Solder paste at up to 6.9 bar has to be driven down a polypropylene barrel and kept from leaking back. The bore narrows evenly from 15.9 mm at the mouth to 15.3 mm, 74 mm below the flange, and ends in a cone that slopes 31 degrees from flat to a 2.3 mm outlet. A nylon pusher with a 10.8 mm ball nose presses from behind with up to 151 N. It turns as it pushes, leans up to 12 degrees and must lift off without pulling the piston back. As little paste as possible should stay in the barrel. Flux wets the piece, and 100,000 are needed a year.

One seal must follow a bore that changes by 0.6 mm, so the piston is moulded in soft LDPE with thin lips. They are 16.0 mm across when free, 0.1 to 0.7 mm over the bore, and 0.8 mm thick at their edges. A groove 1.8 mm deep, just inside the front lip and open to the front, lets the paste press it outward. The second lip, at the rear of the 7.5 mm long skirt, keeps the piston straight. The waist between them is 0.4 mm deep. Drag grows toward the front as the bore tightens.

The front is a 31 degree cone with a rounded nose, which beds in the barrel's cone and leaves little paste behind. The back is an open cup with walls of about 1 mm. On its floor a ring, 3.9 to 8.1 mm across, has a conical top that fits the ball. It carries 151 N / 40 mm² = 3.8 MPa. Nothing grips the ball, so it lifts away freely.

The part in CadQuery (millimetres):

```python
"""Piston."""

import cadquery as cq
from math import cos, radians, sin, sqrt, tan

BOLT_L = 100
BOLT_OUT = 40.5
SEAT_DROP = 7.7
BORE = 15.6
CONE_ANGLE = 31
LUER_TIP = 3.97
LUER_TAPER = 0.06
LUER_PROUD = 2.1
LOCK_END = 85.8
LIP_D, LIP_LAND, LIP_T, PISTON_L, PISTON_NOSE_R, WAIST_DEPTH = 16, 0.3, 0.8, 7.5, 7, 0.4
GROOVE_W, GROOVE_DEPTH = 0.8, 1.8  # frees the front lip, which the paste presses on the bore
PISTON_WALL, CUP_SEAT_D, CUP_SEAT_W = 1.1, 6, 2.1  # an open cup, with a stout ring on its floor that takes the pusher's thrust
PUSHER_D = 10.8
PUSHER_OUT = 4.4
PUSHER_L, NOSE_FLAT = 10, 0.2  # a short ball nose finds the barrel's mouth and rocks in the piston
PUSHER_GRIP = 7.5
HUB_MOUTH = 4.29
HUB_DRAW = 0.3
HUB_L = 16
CANNULA_OUT = 12.7
NOZZLE_END = LOCK_END + LUER_PROUD
HUB_ENGAGED = (HUB_MOUTH - LUER_TIP) / LUER_TAPER + HUB_DRAW
HUB_Z = CANNULA_OUT + HUB_L
SEAT_Z = HUB_Z - HUB_ENGAGED + NOZZLE_END
PIVOT_Z = SEAT_Z + SEAT_DROP
PUSHER_Z = PIVOT_Z + BOLT_OUT - BOLT_L + PUSHER_GRIP
PISTON_Z = PUSHER_Z - PUSHER_OUT
BALL_DEPTH = PUSHER_L + NOSE_FLAT - PUSHER_D / 2
BALL_Z = PUSHER_Z - BALL_DEPTH
CONE_SLOPE = tan(radians(CONE_ANGLE))


def corner(section, at):
    return section.vertices(cq.selectors.NearestToPointSelector((at[0], 0, at[1]))).val()


def piston_cone(radius, wall=0):
    """(r, z) on the piston's cone, outside, or `wall` further in."""
    return radius, -PISTON_L - (BORE / 2 - radius) * CONE_SLOPE + wall / cos(radians(CONE_ANGLE))


lip, cone, seat = LIP_D / 2, radians(CONE_ANGLE), CUP_SEAT_D / 2
waist, lip_in, groove = lip - WAIST_DEPTH, lip - LIP_T, GROOVE_DEPTH - PISTON_L
rim = lip_in - WAIST_DEPTH - GROOVE_W
nose = piston_cone(PISTON_NOSE_R * sin(cone))
apex = (0, nose[1] - PISTON_NOSE_R * (1 - cos(cone)))
nose_mid = (PISTON_NOSE_R * sin(cone / 2), apex[1] + PISTON_NOSE_R * (1 - cos(cone / 2)))
# The ring's top is a cone that touches the pusher's ball
drop = sqrt(PUSHER_D**2 - CUP_SEAT_D**2) / 2
high, low = ((seat + out, BALL_Z - PISTON_Z - drop + out * seat / drop) for out in (CUP_SEAT_W / 2, -CUP_SEAT_W / 2))
ring = [piston_cone(high[0] + 0.1, PISTON_WALL), high, low, piston_cone(low[0] - 0.1, PISTON_WALL)]
front = [piston_cone(rim), (rim + 0.1, groove), (rim + GROOVE_W, groove), (lip_in, -PISTON_L)]
cup = [(waist - PISTON_WALL, groove + PISTON_WALL), (rim - LIP_T, groove + PISTON_WALL), piston_cone(rim - LIP_T - 0.1, PISTON_WALL)]

section = (
    cq.Workplane("XZ")
    .moveTo(*apex)
    .threePointArc(nose_mid, nose)
    .polyline([*front, (lip, -PISTON_L), (lip, LIP_LAND - PISTON_L)], includeCurrent=True)
    .threePointArc((waist, -PISTON_L / 2), (lip, -LIP_LAND))
    .polyline([(lip, 0), (lip_in, 0), *cup, *ring, (0, apex[1] + PISTON_WALL)], includeCurrent=True)
    .close()
)
corners = [corner(section, at) for at in (*front[:3], *cup, ring[0], ring[-1])]
profile = section.val().fillet2D(LIP_T / 3, corners)

piston = cq.Workplane("XZ").add(profile).toPending().revolve(360, (0, 0, 0), (0, 1, 0))

result = piston
```
